A toy aircraft's lit ring turns on plated steel sleeves of 4 mm diameter, and each sleeve needs a bearing where it leaves the body. From the middle of the seat, on the sleeve's axis, the seat is 6.0 mm across and reaches 0.85 mm each way; its lower half is open outward and has a shoulder with a 4.6 mm bore on the inner side, while the upper half, fitted later, is open inward and has its lip on the outer side. The sleeve runs at 650 rpm with up to 3 N on the bearing in a hard landing, the bearing must not turn with it, and 200,000 are needed a year.

Acetal runs well on smooth steel, and moulds to size in one shot. The load asks little: 3 N on 4 x 1.1 mm of bearing is 0.68 MPa, at 0.14 m/s.

The ring is 5.9 mm across and 1.5 mm long, so it slides into the lower seat by hand and keeps 0.2 mm of end play once the upper half traps it. The bore is 4.2 mm, which gives the sleeve 0.2 mm of play. The edges are chamfered by 0.2 mm for the push into the seat and over the sleeve.

A round collar could spin in its seat. So a tab 2.6 mm wide runs 1.6 mm inward from the top, over the lower half's shoulder, and meets that shoulder if the collar turns. The tab's free end also takes the gate, away from the bore that the sleeve runs in and from the face that sits in the seat.

The model, in OpenSCAD:

```openscad
// Collar. The plain bearing of a sleeve, trapped between the lower and upper halves of its seat. Its tab reaches in over the lower half's shoulder, keeps it from spinning, and carries the gate.
// Its origin is the middle of the ring; Z points out of the body along the sleeve, and Y points up.

$fn = 96;

PLAY = 0.2;
SLEEVE_D = 4;
COLLAR_D = 5.9;
COLLAR_L = 1.5;
COLLAR_TAB = [2.6, 1.6];         // width and length
CHAMFER = 0.2;

wide = COLLAR_TAB[0];
long = COLLAR_TAB[1];

module ring() {
    inner = (SLEEVE_D + PLAY) / 2;
    outer = COLLAR_D / 2;
    top = COLLAR_L / 2;
    rotate_extrude()
        polygon([
            [inner + CHAMFER, -top],
            [outer - CHAMFER, -top],
            [outer, -top + CHAMFER],
            [outer, top - CHAMFER],
            [outer - CHAMFER, top],
            [inner + CHAMFER, top],
            [inner, top - CHAMFER],
            [inner, -top + CHAMFER]
        ]);
}

module tab() {
    length = COLLAR_L / 2 + long;
    translate([0, 0, -length])
        linear_extrude(length)
            intersection() {
                difference() {
                    circle(COLLAR_D / 2 - 0.02);
                    circle((SLEEVE_D + PLAY) / 2 + 0.02);
                }
                translate([-wide / 2, 0])
                    square([wide, COLLAR_D]);
            }
}

union() {
    ring();
    tab();
}
```
